Where a hose chain leaves the roof of a valve cabinet, its end link is bolted to the sloping rear wall of a welded stainless anchor box, and that wall is the part wanted. Measured along it from the chain's first pivot, up the slope being positive, M6 threads in the link are at −65 and −35 mm, 58 mm each side of the middle; a cross wall meets it with its wet upper face at −98, and the box's floor is reached at about −117, at 51°. The box's sides are 130 mm apart and support the wall up to −50; the chain bends it with about 12 N m, liquid running down the chain must get out above the cross wall, and 300 are made a year.

This wall is both bracket and drain. It stays wet and is welded to stainless, so it is 304, laser-cut and tumbled. It fills the 130 mm between the sides. Above −50 mm it stands free, and the weakest section there is across the upper pair of 6.6 mm holes: 117 mm wide and 4 mm thick, a modulus of 311 mm³. With 12 N m that is 39 MPa. Three slots, 28 × 6 mm, start exactly at the cross wall's wet face, so no puddle is left behind a sill. They lie at the middle and 44 mm to each side. The lower end is cut square; since it meets the floor at 51°, it stands on one edge and leaves an open groove for the weld. The upper end runs on to 86 mm past the pivot, under the chain's first links.

CAD program (build123d, mm):

```python
"""Anchor back."""

from math import cos, radians, sin
from build123d import *

SIDES = (-1, 1)
SHEET = 2
CLEAR = {3: 3.4, 4: 4.5, 5: 5.5, 6: 6.6, 8: 9, 10: 11, 12: 13.5, 16: 17.5}


def polar(r, angle):
    return r * cos(radians(angle)), r * sin(radians(angle))


def along(origin, angle, ahead, aside=0):
    """The point that lies so far ahead of origin at that angle, and so far to the left."""
    (a, b), (c, d) = polar(ahead, angle), polar(aside, angle + 90)
    return origin[0] + a + c, origin[1] + b + d


ROD_Z = 68
BLOCK_RISE = 30
DECK_T = 16
SADDLE_Z = ROD_Z + BLOCK_RISE
BAR_H = 12
DECK_Z = SADDLE_Z + DECK_T + BAR_H
DECK_TOP = DECK_Z + DECK_T
CHAIN_SOLE = 22
CHAIN_SCREW_X = 58
CHAIN_START, CHAIN_RISE = (460, 585), 51
CHAIN_FOOT_SCREWS = (-65, -35)
CABINET_H = 332
SEAL_GAP = 2
CABINET_TOP = DECK_TOP + CABINET_H
ANCHOR_IN = 130
ANCHOR_Z = CABINET_TOP + SEAL_GAP + SHEET
BULKHEAD_AT = -98
ANCHOR_DRAIN, ANCHOR_DRAIN_X = (28, 6), (-44, 0, 44)
BACK_T, BACK_TOP = 4, 86
BACK_FOOT = (ANCHOR_Z - along(CHAIN_START, CHAIN_RISE, 0, -CHAIN_SOLE - BACK_T)[1]) / sin(radians(CHAIN_RISE))
UP = Rot(0, 0, 0)
HANGING = (Align.CENTER, Align.CENTER, Align.MAX)


def at_z(z, spots, way=UP):
    return [Pos(x, y, z) * way for x, y in spots]


def drill(places, d, depth):
    with Locations(*places):
        Cylinder(d / 2, depth, align=HANGING, mode=Mode.SUBTRACT)


def block(x, y, z, mode=Mode.ADD):
    """A box between two values of x, of y and of z."""
    with Locations(tuple(sum(v) / 2 for v in (x, y, z))):
        Box(*(abs(b - a) for a, b in (x, y, z)), mode=mode)


def span(size):
    return -size / 2, size / 2


FOOT_LINK_SCREWS = [(s * CHAIN_SCREW_X, y) for s in SIDES for y in CHAIN_FOOT_SCREWS]

with BuildPart() as part:
    block(span(ANCHOR_IN), (BACK_FOOT, BACK_TOP), (0, BACK_T))
    drill(at_z(BACK_T, FOOT_LINK_SCREWS), CLEAR[6], BACK_T)
    with BuildSketch():  # drains at the bulkhead's foot
        with Locations(*[(x, BULKHEAD_AT + ANCHOR_DRAIN[1] / 2) for x in ANCHOR_DRAIN_X]):
            SlotOverall(*ANCHOR_DRAIN)
    extrude(amount=BACK_T, mode=Mode.SUBTRACT)

result = part.part
```
